Between a lumbar cushion and a neck cushion on a patient's backrest there is a space for the cushion that supports the ribs. With heights taken from the hip axis, the lumbar cushion ends at 54 mm, is 276 mm wide and 40 mm thick, and the neck cushion begins at 214 mm, 200 mm wide and 20 mm thick. All three lie on a flat aluminium plate that is 220 mm wide up to 195 mm and narrows above. The patient's trunk presses back with up to 500 N. The cushion must come off without tools, and is wiped between patients. 120 a year.

The space is 160 mm high, and I fill 153 mm of it, from 55 to 208 mm. With 39 mm of foam on 3 mm of tape, its face stands 42 mm off the plate, close to the lumbar cushion's 40 mm, so the back feels no step there. The neck cushion's face lies 22 mm further back, a drop that the radius round my cushion's face only softens. At its widest the cushion is about 289 mm, which puts some 35 mm of soft foam beyond each edge of the plate; a cushion as narrow as the plate would let the ribs find the metal. Toward the top it tapers, to lead into the narrower neck cushion.

Over this area 500 N is about 12 kPa. Self-skinning foam, risen in a shut mould, has no seams to hold dirt. The 24 mm radius round the face keeps an edge from the patient's sides, and 2° of draft frees it from the mould.

Glue would not let the cushion come off without tools, so hook-and-loop tape holds it to the plate. Two upright strips, 50 x 120 mm, are bonded to its back, with their centre lines 50 mm either side of the middle, from 71 to 191 mm above the hip axis. I ask the plate's designer for their mates, of the same size and in the same places, bonded to the plate. The closed tape is about 3 mm thick; on top of it, 42 mm of foam would stand 5 mm proud of the lumbar cushion, so the foam is 39 mm thick.

The part in build123d (millimetres):

```python
"""Back cushion. The plate's face is at z = 0, and the cushion's back lies over it on tape; y points up, and y = 0 is 131 mm above the hip axis."""

from build123d import *

Z = Vector(0, 0, 1)
TAPE_T = 3  # closed hook-and-loop tape: two strips 50 x 120, centred at x = -50 and 50, y = 0


def outline(*corners):
    """A polygon of (x, y) or (x, y, corner radius)."""
    with BuildSketch() as sketch:
        with BuildLine():
            Polyline([c[:2] for c in corners], close=True)
        make_face()
        for x, y, radius in (c for c in corners if len(c) == 3):
            fillet(sketch.vertices().sort_by_distance((x, y, 0))[0], radius)
    return sketch.sketch


def symmetric(*half):
    """An outline from its corners on the +x side."""
    return outline(*half, *[(-c[0], *c[1:]) for c in reversed(half)])


def padded(sketch, thickness, edge, draft=2):
    """A moulded shape with a flat back, draft and a rounded face."""
    pad = extrude(sketch, amount=thickness, dir=Z, taper=draft)
    fillet(pad.edges().group_by(Axis.Z)[-1], edge)


with BuildPart() as cushion:
    padded(symmetric((138, -76, 30), (146, 20, 60), (112, 77, 34)), 42 - TAPE_T, 24)

result = Pos(0, 0, TAPE_T) * cushion.part
```
